A robot's waist turns ±185°, so its end stop has to travel along: a dog on the turning column pushes this block sideways until it meets rubber rings 20 mm thick. Measured from the waist axis and the base's underside, two fixed rods of 24.9 mm diameter cross behind the axis at distances of 335 and 390 mm, both 258 mm high. The dog sweeps at 292 to 330 mm height and reaches out to 350 mm. The column's flange turns at 305 mm radius, and the base's roof lies at 205 mm, but toward the axis the base has a sloping shoulder, which is 234 mm high at 312 mm from the axis. The waist can push with 9,400 N m and turn at 105° a second, with a load of 100 kg up to 3.2 m from its axis. Contact is rare, but the block must still slide after years of dust. One per robot, 60 a year.

At the middle of the contact, about 331 mm from the axis, 9,400 N m becomes 28 kN. That calls for a solid block, and C45 bar of 50 × 100 mm, sawn 90 mm long and blackened, needs no milling.

It lies from 312 to 412 mm behind the axis, 7 mm clear of the turning flange, with 38 mm under the dog's reach. In height it runs from 238 to 328 mm, which keeps 33 mm over the roof, but barely 4 mm over the base's shoulder, and gives the dog 36 mm to push on.

The push comes above the rods and bends the upper part. Just over the bores that is 28 kN × 40 mm on a section of 100 × 50 mm, about 27 MPa. Through the bores only 50 × 50 mm is left. Even if that took the whole 28 kN × 52 mm, it would see 70 MPa, and C45 of this thickness yields at about 300 MPa.

That covers a waist that leans on the stop, not one that runs into it. At 105° a second arm and load, roughly 2,400 kg m² when stretched out, bring 4 kJ, and even squeezed flat, the rings' 20 mm would need 200 kN to take that up, seven times the push. Through the bores that is up to 500 MPa, far over the yield point. Before each robot first runs at speed, its safety control must be set to cut the drive and brake the waist, so that it never meets the stop faster than 15° a second. Arm and load then bring about 80 J, or 8 kN on average over 10 mm of squeeze. That is less than a third of the push, so the block keeps its size. The setting is asked of the safety control's designer. The waist motor's brake, 50 N m through a gear of 171:1, takes about 27° to slow arm and load that far from full speed, and the control's reaction time comes on top, so the speed it allows must fall well ahead of the stop.

Two 25 mm holes are reamed through the 50 mm width, with 0.1 mm of play on the rods. On one face their mouths are chamfered to 27 mm. Two rods instead of one keep the block from turning.

CAD program (OpenSCAD, mm):

```openscad
/*
Stop slider.

The origin is the middle of its underside, which at mid-travel lies 362 mm behind the waist axis and 238 mm over the base's underside.
X runs along the rods, Y away from the waist axis and Z up.
*/

$fn = 96;
eps = 0.5;

SLIDER = [50, 100, 90];
SLIDER_Y = 312;
SLIDER_Z = 238;
STOP_ROD_D = 25;
STOP_ROD_Y = [335, 390];
STOP_ROD_Z = 258;

// A through bore down from z = 0, its mouth chamfered to the diameter sink.
module bore_cutter(d, depth, sink) {
    r = d / 2;
    rotate_extrude()
        polygon([
            [0, eps],
            [sink / 2 + eps, eps],
            [r, r - sink / 2],
            [r, -depth],
            [0, -depth]
        ]);
}

module stop_slider() {
    difference() {
        translate([-SLIDER[0] / 2, -SLIDER[1] / 2, 0])
            cube(SLIDER);

        for (y = STOP_ROD_Y)
            translate([SLIDER[0] / 2, y - SLIDER_Y - SLIDER[1] / 2, STOP_ROD_Z - SLIDER_Z])
                rotate([0, 90, 0])  // +Z to +X
                    bore_cutter(STOP_ROD_D, SLIDER[0] + 2, STOP_ROD_D + 2);
    }
}

stop_slider();
```
